The thumb pushes this part down 5 mm, with up to 20 N about 17 mm in front of the plunger axis, to throw off a pipette's used tip. Heights count from the handle's front deck, x and y from the plunger axis with y toward the palm: below it is an oval handle with arcs of R10.9 about y 0 and y −9.5, and behind it a Ø21.5 neck rises to +11.4. The deck has a Ø4.3 guide hole at (0, −15.2) under a Ø7.2 cushion whose top is at +1.0, and a Ø4.2 hole at (6.85, −11.1) for a Ø2 steel link, knurled at Ø1.7 from −2.6 to its end at +6.4, with a Ø3.2 return spring pushing up at −7.6. Wet gloves and ethanol are usual, and 20,000 a year are made.

A hood that wraps round the handle's front gives the thumb a broad target and hides the holes in the deck. It is moulded in POM, which slides easily on the handle and bears ethanol. The top is 1.8 mm thick and falls toward the thumb, and four ribs on the front give wet gloves a hold.

The thumb presses about 9 mm away from the link, so 20 N tilts the hood with 180 N mm. A guide post beside the link, Ø4.1 and tapering, runs in the deck's hole to resist this.

The post's thicker upper part ends 5 mm above the cushion and lands on it, which sets the stroke and softens its end. The link's boss is Ø4, reaches down to the spring and grips the knurl in a 1.68 mm bore. A rib joins post and boss, so the force crosses between them without bending the thin top.

The part in CadQuery (millimetres):

```python
"""Ejector button. The handle's front deck, the brief's zero for heights, lies at z = 204.6 (DECK_Z) here."""

from math import atan2, degrees, hypot, radians, tan
import cadquery as cq

DRAFT = 0.6
EJECT = 5
NOSE = 9.5
DECK_Z = 204.6
HOOD_R, HOOD_ROOM_R, HOOD_FOOT_Z, HOOD_TOP_Z, HOOD_CROWN_R, HOOD_WALL = 13.3, 11.3, 192, 217, 46, 1.8
HOOD_EDGE, HOOD_END = [(-25, 192.7), (-18, 198.9), (-10, 204.6), (-1, 209.4)], (1.1, 212.4)
HOOD_RIBS = [(208, 0.8), (204.8, 0.9), (201.6, 1.2), (198.4, 2.4)]  # height, and how far its centre lies forward
LINK_AT = (6.85, -11.1)
LINK_D = 2
LINK_TOP_Z = 211
LINK_KNURL = 9
HOOD_BOSS_Z = 197
GUIDE_AT, GUIDE_D, CUSHION_D, CUSHION_Z, CUSHION_H = (0, -15.2), 4, 7.2, DECK_Z - 0.8, 1.8
KNURL_D = 1.7


def oval(z, r):
    """The handle's outline at a height: two arcs, NOSE apart, and their tangents."""
    return (
        cq.Workplane("XY", origin=(0, 0, z))
        .moveTo(r, -NOSE)
        .lineTo(r, 0)
        .threePointArc((0, r), (-r, 0))
        .lineTo(-r, -NOSE)
        .threePointArc((0, -NOSE - r), (r, -NOSE))
        .close()
    )


def peg(at, z0, z1, d):
    """A drafted pin or core pin of diameter d at z0, narrowing toward z1."""
    height = abs(z1 - z0)
    direction = cq.Vector(0, 0, 1 if z1 > z0 else -1)
    cone = cq.Solid.makeCone(d / 2, d / 2 - height * tan(radians(DRAFT)), height, cq.Vector(at[0], at[1], z0), direction)
    return cq.Workplane(obj=cone)


def crown(drop=0):
    """What lies below the hood's top, which falls toward the thumb."""
    return cq.Workplane("YZ", origin=(-20, 0, HOOD_TOP_Z - HOOD_CROWN_R)).circle(HOOD_CROWN_R - drop).extrude(40)


def under_hood():
    """What lies below the hood's slanting lower edge."""
    return (
        cq.Workplane("YZ")
        .spline(HOOD_EDGE)
        .tangentArcPoint(HOOD_END, relative=False)
        .lineTo(50, HOOD_END[1])
        .lineTo(50, 150)
        .lineTo(-50, 150)
        .lineTo(-50, HOOD_EDGE[0][1])
        .close()
        .extrude(50, both=True)
    )


def hood_room():
    return (
        oval(HOOD_FOOT_Z, HOOD_ROOM_R)
        .extrude(30, taper=DRAFT)
        .intersect(crown(HOOD_WALL))
        .union(peg((0, 0), HOOD_FOOT_Z, HOOD_FOOT_Z + 50, 2 * HOOD_ROOM_R + 0.2))
    )


foot = HOOD_FOOT_Z
hood = oval(foot, HOOD_R).extrude(30, taper=1).intersect(crown())
hood = hood.faces(">Z").edges().fillet(2.5)
for z, forward in HOOD_RIBS:
    rib = cq.Solid.makeTorus(HOOD_R - (z - foot) * tan(radians(1)) - forward + 0.4 - 0.8, 0.8)
    hood = hood.union(cq.Workplane(obj=rib).rotate((0, 0, 0), (0, 0, 1), 90).translate((0, -NOSE - forward, z)))
hood = hood.cut(under_hood())

# the arms' rounded ends
arm_ends = (
    cq.Workplane("YZ")
    .moveTo(*HOOD_END)
    .threePointArc((0.4, 215.6), (-1.8, HOOD_TOP_Z + 0.3))
    .lineTo(20, HOOD_TOP_Z + 0.3)
    .lineTo(20, HOOD_END[1])
    .close()
    .extrude(20, both=True)
)
hood = hood.cut(arm_ends).cut(hood_room())

# guide post with its shoulder for the cushion, the link's boss, and a rib between them
dx, dy = LINK_AT[0] - GUIDE_AT[0], LINK_AT[1] - GUIDE_AT[1]
web = (
    cq.Workplane("XY", origin=(GUIDE_AT[0] + dx / 2, GUIDE_AT[1] + dy / 2, CUSHION_Z + CUSHION_H + EJECT + 0.2))
    .slot2D(hypot(dx, dy) + 1.4, 1.4, degrees(atan2(dy, dx)))
    .extrude(5)
)
posts = (
    peg(GUIDE_AT, 216, CUSHION_Z + CUSHION_H + EJECT, CUSHION_D - 0.4)
    .union(peg(GUIDE_AT, 212, 199, GUIDE_D + 0.1))
    .union(peg(LINK_AT, 216, HOOD_BOSS_Z, 4))
    .union(web)
    .intersect(crown(1))
)
knurl_hole = (
    cq.Workplane("XY", origin=(*LINK_AT, HOOD_BOSS_Z))
    .circle((KNURL_D - 0.02) / 2)
    .extrude(LINK_TOP_Z - HOOD_BOSS_Z)
)
hood = (
    hood.union(posts)
    .cut(peg(LINK_AT, HOOD_BOSS_Z, LINK_TOP_Z - LINK_KNURL, LINK_D + 0.12))
    .cut(knurl_hole)
)

result = hood
```
